A touch-screen controller sits tilted above the deck of a small indoor robot on two supports. This is the one under the screen; one is made a year.

Datum: midway between two deck holes, on the deck's top; X to the rear, Z up.
- Deck: 1.5 mm sheet, 4.3 mm holes for M4 at Y ±12.7. Once the controller is on, only the deck's underside can be reached.
- Controller: two feet with pilot holes for 2.9 mm tapping screws at X 20.8, Y ±17, Z 29. The plane of the feet rises 15° towards the rear. These screws go in from below, on the bench.
- A grommet 14 mm across stands on the deck at X −16.1, Y 6.
- Load: 20 N down at the feet, from a finger at the screen's front edge.

Two faces 15° apart, one behind the other, suggest a Z. I fold it from 1.5 mm 5052 aluminium, 42 mm wide, with an 18 mm foot, an upright riser and a 16 mm top.

The top points to the rear. A driver on the tapping screws then leans away from the riser and misses the foot. The deck screws can only come from below, so the foot has two 5.4 mm holes for self-clinching M4 nuts. Their centres are 7.2 mm from the front edge, which gives the nuts enough metal, and the foot still stops about 2 mm short of the grommet.

The load acts about 11 mm behind the riser. That is 20 × 11 = 220 N·mm on a section modulus of 42 × 1.5²/6 = 15.8 mm³, or 14 MPa.

The model, in build123d:

```python
"""Front stand, in the robot's coordinates: the brief's datum lies at X 99.6, Y 11, Z 55, with the axes the same way round."""

import math
from build123d import *

SHEET = 1.5
GRID = 12.7
M3_CLEAR = 3.4
CLINCH_HOLE = 5.4
MID_Y = 11
DECK_Z = 55
GRID_X = 61.5
SCREEN_X = 119
SCREEN_Z = 109.5
SCREEN_TILT = 15
CASE_BOTTOM = -20
CASE_FEET = CASE_BOTTOM - 5
STAND_W, STAND_FOOT, STAND_TOP, STAND_ROWS, STAND_SCREW_Y = 42, 18, 16, (3, 6), 17


def polar(length, angle, start=(0, 0)):
    return start[0] + length * math.cos(math.radians(angle)), start[1] + length * math.sin(math.radians(angle))


CONTROLLER = Pos(SCREEN_X, MID_Y, SCREEN_Z) * Rot(0, -SCREEN_TILT, 0)


def grid(row, column):
    return GRID_X + row * GRID, MID_Y + column * GRID


def strip(points, t, radius):
    """Section of sheet t thick that lies left of the line through the points, bent to the inner radius at each corner."""
    line = [Vector(p) for p in points]
    normals = [(b - a).normalized().rotate(Axis.Z, 90) for a, b in zip(line, line[1:])]
    corners = list(zip(normals, normals[1:]))
    other = [p + n * t for p, n in zip(line, [normals[0], *[(a + b) / (1 + a.dot(b)) for a, b in corners], normals[-1]])]
    with BuildSketch() as section:
        Polygon(*[(p.X, p.Y) for p in line + other[::-1]], align=None)
        for p, q, (a, b) in zip(line[1:], other[1:], corners):
            outer, inner = (p, q) if a.cross(b).Z > 0 else (q, p)
            fillet(section.vertices().sort_by_distance(outer)[0], radius + t)
            fillet(section.vertices().sort_by_distance(inner)[0], radius)
    return section.sketch


def stand_line(row):
    """Foot, riser and top of a controller stand in x and z; the top points to the rear, so that a driver passes the riser."""
    riser = grid(row, 0)[0] + STAND_FOOT * 0.6
    floor = (CONTROLLER * Pos(0, 0, CASE_FEET)).position
    knee = (riser, floor.Z + (riser - floor.X) * math.tan(math.radians(SCREEN_TILT)))
    return [(riser - STAND_FOOT, DECK_Z), (riser, DECK_Z), knee, polar(STAND_TOP, SCREEN_TILT, knee)]


def stand_screws(row):
    """Where a stand's screws meet the case's underside, in the controller's frame."""
    x, z = polar(STAND_TOP * 0.65, SCREEN_TILT, stand_line(row)[2])
    return [((CONTROLLER.inverse() * Pos(x, MID_Y, z)).position.X, k * STAND_SCREW_Y) for k in (-1, 1)]


row = STAND_ROWS[0]

line = stand_line(row)
drop = SHEET / math.cos(math.radians(SCREEN_TILT))
section = strip([*line[:2], *[(x, z - drop) for x, z in line[2:]]], SHEET, SHEET)
with BuildPart() as part:
    extrude(Plane.XZ.offset(-MID_Y) * section, amount=STAND_W / 2, both=True)
    with Locations(*[(*grid(row, column), DECK_Z + SHEET) for column in (-1, 1)]):
        Hole(CLINCH_HOLE / 2, SHEET)
    with Locations(*[CONTROLLER * Pos(*p, CASE_FEET) for p in stand_screws(row)]):
        Hole(M3_CLEAR / 2, SHEET + 0.1)

result = part.part
```
